- Load-bearing side frame of a 57 kg rover's body, kept light; 2 a year, one per side. Used outdoors.
- Datum: x from mid-length, h above ground, mm, right side seen from outside. On the left only the bars are mirrored.
- A 1.5 mm skin lies flat on it. Stay within the skin's outline: (±205, 255), (±350, 400), (±350, 528).
- 20 mm square bars, M5 threads in their ends: (-338, 518), (130, 518), (±336, 415), (±158, 267), (±150, 375). Two upright 20 x 40 mm bars, at x = 226 and 338, have M5 threads at h = 518 and 498.
- Suspension pivots: M10 at (±62, 342), M5 at (±45, 428).
- Shock blocks: feet x 162 to 234, h 471 to 510, both ends; M8 at (±198, 480), M5 at (±198, 501).
- Each shock pushes 800 N, up and toward mid-length, 33° from vertical, 75 mm outboard of the frame.
- Openings: 36 mm at (±38, 493), 20.5 mm at (-284, 502). M3 thread at (309, 516).

The shock's push, 75 mm outboard, decides the thickness. Its vertical part, 672 N, bends the post behind the block with 50 N m. If half goes up and half down, the post sees about 130 MPa in 5 mm sheet where it is narrowest, 47 mm. In 3 mm it would see about 360 MPa, above the 193 MPa yield of 5052-H32. The rear post has no bar close above it, so it should be load-tested.

So it is 5 mm 5052-H32, laser-cut flat, with windows to save mass. The posts and bands that remain follow the loads: 44 mm wide round each pivot, 30 mm behind the shelf bars, and widening upward behind each shock block so that the whole foot is backed. Window corners have 8 mm radii.

Bar screws are countersunk so that the skin lies flat. Their holes are mirrored about mid-length, 16 in all with 12 used, so one cut piece serves both sides.

CAD program (build123d, mm):

```python
"""Side truss. The post between the upper windows widens to back the whole foot of the shock block."""

from build123d import *

SKIN = 2
TRUSS_T = 5
CLEAR = {3: 3.4, 4: 4.5, 5: 5.5, 6: 6.6, 8: 8.5}
BODY_X, BELLY_X = 350, 205  # half lengths
BELLY_H, DECK_H = 255, 528
KNEE_H = BELLY_H + BODY_X - BELLY_X  # the belly's ends rise at 45 degrees
WALL = [(-BELLY_X, BELLY_H), (BELLY_X, BELLY_H), (BODY_X, KNEE_H), (BODY_X, DECK_H), (-BODY_X, DECK_H), (-BODY_X, KNEE_H)]
LOOM_X, LOOM_H, LOOM_HOLE = 38, 493, 36
SOCKET_AT = (-284, 502)
TAB_SCREW = (309, 516)
BAR = 20
TOP_X, TOP_H = BODY_X - SKIN - BAR / 2, DECK_H - BAR / 2
END_X, END_H = BODY_X - 2 * SKIN - BAR / 2, 415
FLOOR_X, FLOOR_H = 158, BELLY_H + SKIN + BAR / 2
SHELF_X, SHELF_H = 150, 375
DECK_BARS, BASE_BARS = (-TOP_X, 130), (226, TOP_X)
BARS = [(x, TOP_H) for x in DECK_BARS] + [(s * x, h) for x, h in ((END_X, END_H), (FLOOR_X, FLOOR_H), (SHELF_X, SHELF_H)) for s in (-1, 1)]
BAR_ENDS = BARS + [(x, h) for x in BASE_BARS for h in (TOP_H, TOP_H - BAR)]
PIVOT_X, PIVOT_H = 62, 342
PIVOT_SCREW = (45, 428)
UPPER_EYE = (198, 480)
BLOCK_SCREW = 21


def both(*points):
    """The points and their mirror images in x."""
    return [(s * x, y) for x, y in points for s in (-1, 1)]


def level(z):
    return Plane.XY.offset(z)


def holes(d, points=((0, 0),), face=Plane.XY, depth=None):
    with Locations(face), Locations(*points):
        if depth:
            Cylinder(d / 2, depth, align=(Align.CENTER, Align.CENTER, Align.MAX), mode=Mode.SUBTRACT)
        else:
            Hole(d / 2)


def countersunk(d, points, face):
    with Locations(face), Locations(*points):
        CounterSinkHole(CLEAR[d] / 2, 1.12 * d, counter_sink_angle=90)


def outline(points, radius, mode=Mode.ADD):
    """A polygon with rounded corners, in the open sketch."""
    with BuildSketch() as shape:
        Polygon(*points, align=None)
        fillet(shape.vertices(), radius)
    add(shape.sketch, mode=mode)


def wall_holes():
    holes(10.2, both((PIVOT_X, PIVOT_H)))
    holes(CLEAR[8], both(UPPER_EYE))
    holes(CLEAR[5], both(PIVOT_SCREW, (UPPER_EYE[0], UPPER_EYE[1] + BLOCK_SCREW)))
    holes(LOOM_HOLE, both((LOOM_X, LOOM_H)))
    holes(20.5, [SOCKET_AT])


windows = [[(78, 390), (172, 390), (156, 486), (78, 506)],
           [(212, 286), (324, 398), (324, 486), (244, 486), (212, 380)],
           [(84, 280), (186, 280), (186, 360), (84, 360)]]
with BuildPart() as truss:
    with BuildSketch():
        outline(WALL, 2)
        for window in windows:
            outline(window, 8, Mode.SUBTRACT)
            outline([(-x, h) for x, h in reversed(window)], 8, Mode.SUBTRACT)
        outline([(-40, 276), (40, 276), (40, 408), (-40, 408)], 8, Mode.SUBTRACT)
        outline([(-28, 422), (28, 422), (28, 466), (-28, 466)], 8, Mode.SUBTRACT)
    extrude(amount=TRUSS_T)
    wall_holes()
    holes(3, [TAB_SCREW])
    countersunk(5, sorted(set(both(*BAR_ENDS))), level(TRUSS_T))

result = truss.part
```
